Two ends of an elastic cord have to be joined into a loop, for good. The cord is a latex core in polyester braid, 3 mm thick when slack, hot-cut, and the two ends meet head to head. In use it is stretched by about a third and pulls with about 7.5 N; users may tug it harder.

The joint lies in a free span between two bends, so keep it within 13 mm long and 5 mm across. It can be seen from one side, must not cut the braid, and should stay bright indoors. It is fitted at the bench before the loop is stretched into place. Each product has two loops, so we need 100,000 a year.

A knot would be too bulky for the span, and glue alone holds poorly on a stretching braid, so I close a metal tube over both ends. Brass C260 is ductile enough to crimp and takes nickel. The tube is sawn to 12 mm, tumbled so that no burr cuts the braid, plated, and then set on the cord.

At 4 mm outside with a 0.3 mm wall, its 3.4 mm bore takes the slack ends freely. Two creases run along the side that shows. On the other side one dent bites across each cord end, 1.8 mm deep, leaving about a third of the slack cord's section.

The dents have a 1.8 mm nose radius and sloped flanks, because square ones would tear the wall. Even so the brass stretches nearly 20%, so the tube must be soft. I estimate 20 N of hold per end; first samples need a pull test and a check for cracks.

The model, in FreeCAD:

```python
"""Crimp sleeve."""

from math import cos, radians, sin

import FreeCAD as App
import Part
from FreeCAD import Vector

CRIMP_D, CRIMP_WALL, CRIMP_L, CREASES, CREASE_R = 4, 0.3, 12, 2, 0.7  # the tube's bore takes the slack ends freely
DENTS = 2
DENT_R = 1.8
DENT_DEPTH = 1.8
DENT_SLOPE = 40


def polar(r, angle):
    return Vector(r * cos(radians(angle)), 0, r * sin(radians(angle)))


def crimped(inset):
    """The room inside the crimp's outer face, or inside its wall."""
    axis = Vector(0, 0, 1)
    first = 90 + 90 / CREASES
    # the round's seam lies in the first crease, which cuts it away
    room = Part.makeCylinder(CRIMP_D / 2 - inset, CRIMP_L, Vector(0, 0, -CRIMP_L / 2))
    room = room.rotated(Vector(), axis, first)
    crease = Part.makeCylinder(CREASE_R + inset, CRIMP_L, Vector(CRIMP_D / 2, 0, -CRIMP_L / 2))
    for i in range(CREASES):
        room = room.cut(crease.rotated(Vector(), axis, first + i * 180 / CREASES))

    tip = CRIMP_D / 2 - DENT_DEPTH + DENT_R - (DENT_R + inset) / cos(radians(DENT_SLOPE))
    apex = Vector(tip, CRIMP_D, 0)
    profile = Part.makePolygon([
        apex,
        apex + polar(CRIMP_D, DENT_SLOPE - 90),
        apex + polar(CRIMP_D, 90 - DENT_SLOPE),
        apex,
    ])
    dent = Part.Face(profile).extrude(Vector(0, -2 * CRIMP_D, 0))
    ridge = min(dent.Edges, key=lambda e: e.CenterOfMass.x)
    dent = dent.makeFillet(DENT_R + inset, [ridge])
    for i in range(DENTS):
        room = room.cut(dent.translated(Vector(0, 0, (i - (DENTS - 1) / 2) * CRIMP_L / DENTS)))
    return room


sleeve = crimped(0).cut(crimped(CRIMP_WALL))

result = sleeve
Part.show(result)
```
